- Carries one hinge of a side door on a sweeper. Each door has a lower and an upper hinge, and there are two doors: 600 a year.
- It is welded to the front face of an upright 30 mm square tube.
- The door's edge leans forward by 5.6° as it rises, and each hinge sits square to that edge. The door also leans inward by 3°, and its hinges and their tabs lean with it.
- Each hinge has two M6 threads 23 mm apart. Along the hinge's own line, they are 39 and 62 mm from the tube at the lower hinge, and 62 and 85 at the upper.
- The door must be adjustable by about 0.5 mm each way.
- A gust on the open door: 22 N m about the hinge line. Let one hinge survive it alone.

The two hinges differ by exactly one screw pitch, so one tab can serve both. It has three holes 23 mm apart: the lower hinge uses the first two, the upper one the last two.

The root is cut 5.6° off square, so the tab meets the upright tube flush while its holes follow the hinge. Being flat, it turns over for the other door.

It is laser-cut from 8 mm S235, 40 mm wide. Through a hole, 32.5 mm of width remains, and 22 N m gives 22,000 / (32.5 × 8² / 6) = 63 MPa. The holes are 7.5 mm for M6, which lets the door shift 0.75 mm each way before the screws are tightened.

The part in CadQuery (millimetres):

```python
"""Hinge tab. x points away from the tube along the hinge's line, y up the door's edge.

The origin is on the line of the holes, at mid-thickness, 51.4 mm from the tube.
"""

import math
import cadquery as cq

LEAN = 3
DOOR = [(-243, 1072, 20), (-277, 728, 20), (-130, 722, 260), (250, 505, 120), (500, 560, 30), (535, 872, 30), (215, 1072, 60)]  # x, z, radius
POST = 30
POST_X = (-340, 640)


def sin(a): return math.sin(math.radians(a))


def cos(a): return math.cos(math.radians(a))


def tan(a): return math.tan(math.radians(a))


HINGE_TAB_T = 8
DOOR_RAKE, HINGE_PITCH = math.degrees(math.atan2(DOOR[0][0] - DOOR[1][0], (DOOR[0][1] - DOOR[1][1]) / cos(LEAN))), 23
DOOR_HINGES = [32 + k * HINGE_PITCH / tan(DOOR_RAKE) for k in (0, 1)]  # up the edge; the upper hinge stands one hole further forward on its tab
HINGE_HOLES = [(k * HINGE_PITCH - 12, 0) for k in range(3)]

reach = DOOR[1][0] - POST_X[0] - POST / 2


def root(y): return (-(reach + (DOOR_HINGES[0] + y) * sin(DOOR_RAKE)) / cos(DOOR_RAKE), y)


tip = HINGE_HOLES[-1][0] + 12

result = (
    cq.Workplane("XY")
    .polyline([root(20), root(-20), (tip, -20), (tip, 20)])
    .close()
    .extrude(HINGE_TAB_T / 2, both=True)
    .edges("|Z")
    .edges(">X")
    .fillet(6)
    .faces(">Z")
    .workplane(origin=(0, 0, 0))
    .pushPoints(HINGE_HOLES)
    .hole(7.5)
)
```
